- Raised trim on the right half of a vehicle's nose, bonded to an ABS cover. It frames the headlight, whose housing is glued to its front, and carries no other load but knocks.
- Datum: floor, centre line (y = 0), x = 0 at the vehicle's middle, nose toward −x.
- Cover's face: a cone, radius 490 about x = −55 at height 109, leaning in by 11°. It rounds off above height 325.
- The left half meets it at y = 0. A side band begins where the plan line from x, y = (−444, 237) to (−460, 260) crosses the face.
- A sensor frame below has its upper edge from y, z = (96, 154) to (193, 184).
- Headlight cup: centred 25.2° off the nose, height 293. Corners, outward and up: (−41, 13), (−44, −23), (44, −5), (42, 13), plus a 2.5 wall.
- Glue line 0.1. Room: 10 proud of the cover.
- 40 a year, painted.

Forty a year don't pay for a mould, and a raised plate with crisp edges and a shaped window is hard to form from sheet. It is printed in PETG, sanded, filled with primer and painted; paint alone would let the layers show.

The back follows the cover's cone at 0.1 mm, so the glue line is even as drawn. Print and cover can each be out by a few tenths, so the glue must be an elastic one that fills gaps. The front stands 8 mm off the cover, which gives the nose its relief and leaves a stiff part that needs no ribs.

The lower edge is an arc from height 112 at the centre, through 168 at y = 121, toward the flank. It runs about 5 to 6 mm above the sensor frame. The upper edge is at 323, just below where the cover rounds off, so the back never leaves the cone. A 2.5 mm bevel softens that edge, and a 1 mm bevel the end at the side band. The window is 0.3 mm larger all round than the headlight's cup, for paint and print tolerance.

The part in FreeCAD (millimetres):

```python
"""Right mask."""

import math
import FreeCAD as App
import Part
from FreeCAD import Vector


def polar(r, angle, centre=(0, 0)):
    return (centre[0] + r * math.cos(math.radians(angle)), centre[1] + r * math.sin(math.radians(angle)))


SKIRT_Z = 109
DECK_Z = 333
SHELL_TIP, SHELL_END_R = 545, 490
LEAN = 11
BOND = 0.1  # glue line
TRIM_TOP = 323
MASK_T = 8
MASK_BEVEL = 2.5
SEAM_BEVEL = 1
MASK_EDGE = [(0, 112), (121, 168), (275, 201)]  # lower edge from the front: y, z
MASK_SEAM = [(-444, 237), (-460, 260)]  # its end from above: x, y
LAMP_Z, LAMP_ANGLE = 293, 25.2
LENS_SHAPE = [(-41, 13), (-44, -23), (44, -5), (42, 13)]
LENS_R = 3
LAMP_WALL = 2.5

NOSE_HUB = (SHELL_END_R - SHELL_TIP, 0)


def rounded(points, r, grow=0.0):
    """A convex outline with round corners, grown all round; points run anticlockwise."""
    corners = [Vector(x, y, 0) for x, y in points]
    arcs = []
    for before, corner, after in zip(corners[-1:] + corners[:-1], corners, corners[1:] + corners[:1]):
        n1 = (corner - before).cross(Vector(0, 0, 1)).normalize()
        n2 = (after - corner).cross(Vector(0, 0, 1)).normalize()
        centre = corner - (n1 + n2) * (r / (1 + n1.dot(n2)))
        middle = (n1 + n2).normalize()
        arcs.append([centre + n * (r + grow) for n in (n1, middle, n2)])
    edges = []
    for arc, following in zip(arcs, arcs[1:] + arcs[:1]):
        edges.append(Part.Arc(*arc).toShape())
        edges.append(Part.makeLine(arc[2], following[0]))
    return Part.Face(Part.Wire(edges))


def skirt_inset(z, out=0.0):
    return (z - SKIRT_Z) * math.tan(math.radians(LEAN)) - out / math.cos(math.radians(LEAN))


def skirt(out, low=SKIRT_Z - 20, high=DECK_Z + 20):
    """The cone within the leaning skirt at the nose, grown by out."""
    return Part.makeCone(SHELL_END_R - skirt_inset(low, out), SHELL_END_R - skirt_inset(high, out),
                         high - low, Vector(*NOSE_HUB, low))


def nose_plane(angle, z):
    """The placement that touches the shell's nose at an angle round it, with z outwards."""
    x, y = polar(SHELL_END_R - skirt_inset(z), angle, NOSE_HUB)
    out = Vector(*polar(math.cos(math.radians(LEAN)), angle), math.sin(math.radians(LEAN)))
    along = Vector(*polar(1, angle + 90), 0)
    return App.Placement(Vector(x, y, z), App.Rotation(along, out.cross(along), out, "ZXY"))


def lamp_plane(side=-1):
    return nose_plane(180 - side * LAMP_ANGLE, LAMP_Z)


def on_front(vertex):
    """Whether a vertex lies on the mask's outer face."""
    r = math.hypot(vertex.X - NOSE_HUB[0], vertex.Y - NOSE_HUB[1])
    return abs(r - SHELL_END_R + skirt_inset(vertex.Z, MASK_T)) < 1e-3


def make_left_mask():
    x = -SHELL_TIP - 30
    start, middle, end = [Vector(x, -y - BOND, z) for y, z in MASK_EDGE]
    edge = Part.Arc(start, middle, end).toShape()
    sides = Part.makePolygon([end, Vector(x, end.y, TRIM_TOP), Vector(x, -BOND, TRIM_TOP), start])
    block = Part.Face(Part.Wire([edge] + sides.Edges)).extrude(Vector(200, 0, 0))
    mask = block.common(skirt(MASK_T)).cut(skirt(BOND))

    # trim at the seam
    (x0, y0), (x1, y1) = MASK_SEAM
    beyond = Part.makeBox(400, 800, 400, Vector(0, -400, 0))
    beyond = beyond.transformed(App.Placement(
        Vector(x0, -y0, 0), App.Rotation(Vector(1, 0, 0), Vector(y1 - y0, x1 - x0, 0))).toMatrix())
    mask = mask.cut(beyond)

    # bevel the front's top edge, then its seam edge
    top = [e for e in mask.Edges
           if all(on_front(v) and abs(v.Z - TRIM_TOP) < 1e-3 for v in e.Vertexes)]
    mask = mask.makeChamfer(MASK_BEVEL, top)
    seam = [e for e in mask.Edges if all(on_front(v) and v.Y < -200 for v in e.Vertexes)]
    mask = mask.makeChamfer(SEAM_BEVEL, seam)

    lamp = rounded(LENS_SHAPE, LENS_R, LAMP_WALL + 0.3).extrude(Vector(0, 0, 30))
    place = lamp_plane() * App.Placement(Vector(0, 0, -10), App.Rotation())
    return mask.cut(lamp.transformed(place.toMatrix()))


result = make_left_mask().mirror(Vector(0, 0, 0), Vector(0, 1, 0))
Part.show(result)
```
